This part joins a 180 mm square beam to the lift carriage of a paper stack unloader. Datum: the middle of the beam's underside, x sideways, z up, in mm.

- The joint takes about 5 kNm tipping the beam forward and up to 6 kNm in its own plane.
- The carriage is 18 thick at the joint and offers M12 threads at z 208 (x ±195, ±285) and z −26 (x ±43, ±129), and 10 mm dowels at x ±240, z 208.
- At the top of travel a 300 wide hood occupies everything above z 137.
- At the bottom, a 60 wide stop post at x 193 rises to z −34, and the 40 wide rubber buffer on it to z −4, where it stops the carriage's lower edge.
- Screw heads stand out of the carriage: 13 across at x ±245 and ±295, z −9; 18 across at x ±62, z 80 and 106.
- A guide rail for the gauges runs along the whole top of the beam, 31.5 in front of the flange, from z 194 to 216.
- The beam must come off and return to the same position.

Quantity: 100 a year.

Spread in height, the two screw rows turn 5 kNm into 5 / 0.234 = 21 kN, about 5.3 kN for each of the four upper M12 screws. The flange therefore stands 50 mm above and below the beam, 630 × 280 mm overall.

Everything else is clearance. A 330 mm wide saddle from z 126 upward passes the hood with 15 mm each side. A 70 mm notch passes the stop post with 5 mm each side; its top edge, at z −4, lands on the buffer together with the carriage's. A 160 mm wide cut-out in the saddle's floor frees the central screw heads, and four 17 mm holes swallow the outer ones.

It is laser-cut S235, welded to the beam and then faced to 17 mm, because welding pulls it out of flat. With 18 mm of carriage behind it, a 35 mm screw uses the full thread. Two reamed 10.05 mm holes slip over the dowels and restore the position. Four holes are there to hold the flange down while it is faced. Were they plain, screw heads would stand in the cutter's way. They are tapped M10, for which 8.5 mm is the drill, so that screws from the beam's side pull the flange down and end below the cut.

The guide rail stands right in front of the upper screws. Socket heads, 12 mm high, leave 19.5 mm, too little for a key, and the beam could not come off without stripping the rail. The upper four are therefore hexagon screws M12 × 35: their 7.5 mm heads leave 24 mm, the thread lets go after 18 mm, and an open spanner turns them from above with the gauges run aside. Being 42.5 mm long overall, they go in before the rail is laid, and stay in the flange when the beam comes off.

The part in FreeCAD (millimetres):

```python
"""Beam flange, lying flat: y is the brief's z, and z = 0 is the face that meets the carriage.

The constants give heights from the floor, with the lift at its zero.
"""

import FreeCAD as App
import Part
from FreeCAD import Vector

SIDES = (-1, 1)


def row(first, pitch, count):
    return [first + k * pitch for k in range(count)]


def centred(pitch, count, middle=0):
    return row(middle - pitch * (count - 1) / 2, pitch, count)


def grid(xs, ys):
    return [(x, y) for x in xs for y in ys]


def pair(apart, middle=0):
    return centred(apart, 2, middle)


CLEARANCE = {3: 3.4, 4: 4.5, 5: 5.5, 6: 6.6, 8: 9, 10: 11, 12: 13.5, 16: 17.5}
FIXTURE_THREAD = 10  # screws from the beam's side hold the flange down while it is faced
BLOCK = {35: (55, 7.5, 70, 112, 80, 50, 50, 8, 13), 25: (40, 5.5, 48, 84, 58, 35, 35, 6, 8), 20: (30, 4.6, 44, 56, 30, 0, 32, 5, 6)}
BASE_Z = 55
POST_X = 193
POST_W = 60
POST_H = 108
POST_CAP_T = 12
POST_TOP = BASE_Z + POST_H + POST_CAP_T
LIFT_BUFFER_H = 30
LIFT_DOWN = -485
LIFT_RAIL_X = 270
LIFT_BLOCK_Z = (660, 1025)
SADDLE_W = 330
SADDLE_Z = 820
LIFT_BLOCK_HOLES = [(s * LIFT_RAIL_X + x, z + dz) for s in SIDES for z in LIFT_BLOCK_Z for x, dz in grid(pair(BLOCK[35][6]), pair(BLOCK[35][5]))]
BRACKET_W = 160
BRACKET_Z = 760
BEAM = 180
BEAM_Z = 694
BEAM_TOP = BEAM_Z + BEAM
FLANGE_W, FLANGE_LIP, FLANGE_T, FLANGE_FIXTURE = 630, 50, 17, [grid(pair(526), [z]) for z in (658, 910)]
BEAM_BOLTS, BEAM_DOWELS = grid((-285, -195, 195, 285), [902]) + grid(centred(86, 4), [668]), grid(pair(480), [902])
DOWEL_SLIP = 10.05


def on(z, points, less=(0, 0)):
    return [Vector(x - less[0], y - less[1], z) for x, y in points]


def slab(x0, x1, y0, y1, z0, z1):
    return Part.makeBox(x1 - x0, y1 - y0, z1 - z0, Vector(x0, y0, z0))


def drill(d, places):
    return [Part.makeCylinder(d / 2, FLANGE_T + 2, p + Vector(0, 0, 1), Vector(0, 0, -1)) for p in places]


def tap(m, places):
    """A thread right through, drawn at its nominal diameter."""
    return drill(m, places)


def clear(m, places):
    return drill(CLEARANCE[m], places)


def seat(d, places):
    """A bore with a lead-in chamfer."""
    r = d / 2 + 0.5
    sinks = [Part.makeCone(0, r + 1, r + 1, p - Vector(0, 0, r)) for p in places]
    return [bore.fuse(sink) for bore, sink in zip(drill(d, places), sinks)]


def plate(points, z0, z1, radius):
    corners = [Vector(x, y, z0) for x, y in points]
    face = Part.Face(Part.makePolygon(corners + corners[:1]))
    solid = face.extrude(Vector(0, 0, z1 - z0))
    upright = [e for e in solid.Edges if e.BoundBox.ZLength > (z1 - z0) / 2]
    return solid.makeFillet(radius, upright)


def saddle(width, bottom, top):
    half, gap = width / 2, SADDLE_W / 2
    corners = [(-half, bottom), (half, bottom), (half, top), (gap, top), (gap, SADDLE_Z), (-gap, SADDLE_Z), (-gap, top), (-half, top)]
    return plate([(x, z - BEAM_Z) for x, z in corners], 0, FLANGE_T, 10)


def notch(width, middle, top):
    """A cut-out in the lower edge of the carriage or the beam's flange."""
    left, right = pair(width, middle)
    return plate([(left, -BEAM), (right, -BEAM), (right, top - BEAM_Z), (left, top - BEAM_Z)], -1, FLANGE_T + 1, 10)


def post_notch():
    return notch(POST_W + 10, POST_X, POST_TOP + LIFT_BUFFER_H - LIFT_DOWN)


flange = saddle(FLANGE_W, BEAM_Z - FLANGE_LIP, BEAM_TOP + FLANGE_LIP)
flange = flange.cut(post_notch())
holes = clear(12, on(FLANGE_T, BEAM_BOLTS, (0, BEAM_Z)))  # the upper four take hexagon screws, as the guide rail stands before them
holes += seat(DOWEL_SLIP, on(FLANGE_T, BEAM_DOWELS, (0, BEAM_Z)))
holes += tap(FIXTURE_THREAD, on(FLANGE_T, sum(FLANGE_FIXTURE, []), (0, BEAM_Z)))
holes += drill(17, on(FLANGE_T, [(x, z) for x, z in LIFT_BLOCK_HOLES if BEAM_Z - FLANGE_LIP < z < BEAM_TOP], (0, BEAM_Z)))  # room for screw heads
flange = flange.cut(holes)
flange = flange.cut(slab(-BRACKET_W / 2, BRACKET_W / 2, BRACKET_Z - BEAM_Z, BEAM, -1, FLANGE_T + 1))

result = flange.removeSplitter()
Part.show(result)
```
